The upper body of an indoor sweeping robot needs its back closed, 2,400 times a year, with x measured from the middle, z from the floor, and y rearward from a point 132 mm ahead of the drive axle. The side covers end at y 180, where they stand 276 mm from the middle at z 267 and lean in by 3.5 degrees; a dust drawer of 284 x 164 mm, with catches 3 mm proud of its sides, comes out centred at z 421; 14 mm screw seats stand at x ±45, z 321 and 580, two M22 fittings at x ±28, z 548, and ultrasonic sensors in round-ended seats of 66 x 50 mm at x ±118, z 302. A console of 404 x 162 mm, from y 92 to 254, rests at z 622 on the frame's 3 mm top plate, which behind the side covers is 364 mm wide as far as y 215, narrows to x ±140 at y 238, and ends at y 248 in a flange bent down between x ±70; 25 l/s of air must leave near z 548, and the back may reach y 330.

A shell this large, at this volume, is vacuum formed from ABS and then routed, which needs only a one-sided tool. The wall is drawn 3 mm thick, but the sheet thins as it stretches from the tool's mouth, 0.188 m², over a surface of about 0.342 m², counting the waste wall that closes the bottom. For 3 mm on average the sheet must start at 3 mm x 0.342 m² / 0.188 m² = 5.5 mm.

It is formed along y. Where it meets the side covers, the walls already turn inward by about 11 degrees, and the top falls 5 degrees to the rear, so it releases freely. The top edge is rounded to 20 mm.

The drawer's opening is 292 x 167 mm. That leaves 4 mm at each side, enough for the 3 mm catches, and 1.5 mm above and below. Six slots of 80 x 8 mm give about 3,760 mm², so the air leaves at 25 l/s / 3,760 mm² = 6.65 m/s.

The M22 fittings get 22.3 mm holes. A notch 380 mm wide runs 68 mm into the top from its front edge and stays hidden under the console's rim.

The part in CadQuery (millimetres):

```python
"""Rear cover."""

import math
import cadquery as cq

NOSE_Y, NOSE_FLAT = -312, 60
PLAN = [(700, 10), (126, 75), (1700, 11), (550, 10), (105, 68), (900, 6)]
SKIN = 3  # wall of the formed covers
BODY_Z0, BODY_LEAN = 267, 3.5  # lower edge of the upper covers, and how they lean in
SONAR_Z = 302
SONAR_W = 66
SONAR_H = 50
SLEEVE_D = 14
REAR_Y0, REAR_Z1, REAR_ROLL, REAR_DRAFT = 182, 621, 20, 5
REAR_SCREW_X = 45
REAR_SCREW_Z = (321, 580)
REAR_SONAR_X = 118
PANEL_X, PANEL_Z, VENT_X, VENT_W, VENT_PITCH = 28, 548, 125, 80, 16  # isolator, charge socket and air outlets
CONSOLE_W = 404
CONSOLE_Y0 = 92
CONSOLE_Y1 = 254
CONSOLE_R = 70
DECK_Z1 = 339
BOX_W = 284
BOX_H = 164
PORT_Z = DECK_Z1 + BOX_H / 2
SIDES = (1, -1)


def tan(degrees):
    return math.tan(math.radians(degrees))


def polar(r, degrees):
    return r * math.cos(math.radians(degrees)), r * math.sin(math.radians(degrees))


def half_plan(inset=0):
    """Points of the outline's right half, nose to rear: the start, then the middle and end of each arc."""
    points, heading = [(NOSE_FLAT, NOSE_Y + inset)], 0
    for r, turn in PLAN:
        at = cq.Vector(*points[-1])
        centre = at + cq.Vector(*polar(r - inset, heading + 90))
        for a in (turn / 2, turn):
            p = centre + cq.Vector(*polar(r - inset, heading + a - 90))
            points.append((p.x, p.y))
        heading += turn
    return points


def plan(inset, z):
    """The body's outline from above, moved in by inset."""
    right = half_plan(inset)
    left = [(-x, y) for x, y in reversed(right)]
    outline = cq.Workplane("XY", origin=(0, 0, z)).moveTo(*right[0])
    for middle, end in zip(right[1::2], right[2::2]):
        outline = outline.threePointArc(middle, end)
    outline = outline.lineTo(*left[0])
    for middle, end in zip(left[1::2], left[2::2]):
        outline = outline.threePointArc(middle, end)
    return outline.close().val()


def body_skin(depth=0):
    """The upper body's leaning wall all round."""
    z0, z1, depth = BODY_Z0 - 60, 700, depth / math.cos(math.radians(BODY_LEAN))
    outlines = [plan(depth + (z - BODY_Z0) * tan(BODY_LEAN), z) for z in (z0, z1)]
    return cq.Workplane(obj=cq.Solid.makeLoft(outlines, True))


def on_rear(x, z):
    """The tangent plane on the rear wall, on its flat or the arcs beside it."""
    inset = (z - BODY_Z0) * tan(BODY_LEAN)
    flat_x, flat_y = half_plan(inset)[-1]
    r = PLAN[-1][0] - inset
    turn = math.copysign(math.asin(max(abs(x) - flat_x, 0) / r), x)
    out, up = polar(1, BODY_LEAN)
    return cq.Plane(
        origin=(x, flat_y - r * (1 - math.cos(turn)), z),
        xDir=(-math.cos(turn), math.sin(turn), 0),
        normal=(out * math.sin(turn), out * math.cos(turn), up),
    )


def rear_body(depth=0):
    top = cq.Plane(origin=(0, REAR_Y0, REAR_Z1), xDir=(1, 0, 0), normal=(0, *polar(1, 90 - REAR_DRAFT)))
    above = cq.Workplane(top).workplane(offset=-depth).rect(2000, 2000).extrude(500)
    return body_skin(depth).cut(above).faces(">Z").edges().fillet(REAR_ROLL - depth)


cover = (
    rear_body()
    .cut(rear_body(SKIN))
    .intersect(cq.Workplane("XY", origin=(0, REAR_Y0, BODY_Z0)).box(1000, 500, 500, centered=(True, False, False)))
)

# Openings for the screws, isolator, charge socket, sonars, air and dust box, and the notch under the console
rear = cq.Workplane("XZ", origin=(0, 250, 0))
dust_box = rear.center(0, PORT_Z).rect(BOX_W + 8, BOX_H + 3).extrude(-90).edges("|Y").fillet(17)
screws = (
    rear.pushPoints([(s * REAR_SCREW_X, z) for s in SIDES for z in REAR_SCREW_Z])
    .circle(SLEEVE_D / 2)
    .extrude(-90)
)
vents = (
    rear.pushPoints([(s * VENT_X, PANEL_Z + k * VENT_PITCH) for s in SIDES for k in (-1, 0, 1)])
    .slot2D(VENT_W, 8)
    .extrude(-90)
)
notch = (
    cq.Workplane("XY", origin=(0, (CONSOLE_Y0 + CONSOLE_Y1) / 2, REAR_Z1 + 5))
    .rect(CONSOLE_W - 24, CONSOLE_Y1 - CONSOLE_Y0 - 8)
    .extrude(18, both=True)
    .edges("|Z")
    .fillet(CONSOLE_R - 12)
)
cover = cover.cut(dust_box).cut(screws).cut(vents).cut(notch)

for s in SIDES:
    panel = cq.Workplane(on_rear(s * PANEL_X, PANEL_Z)).circle(22.3 / 2).extrude(18, both=True)
    sonar = cq.Workplane(on_rear(s * REAR_SONAR_X, SONAR_Z)).slot2D(SONAR_W, SONAR_H).extrude(18, both=True)
    cover = cover.cut(panel).cut(sonar)

result = cover
```
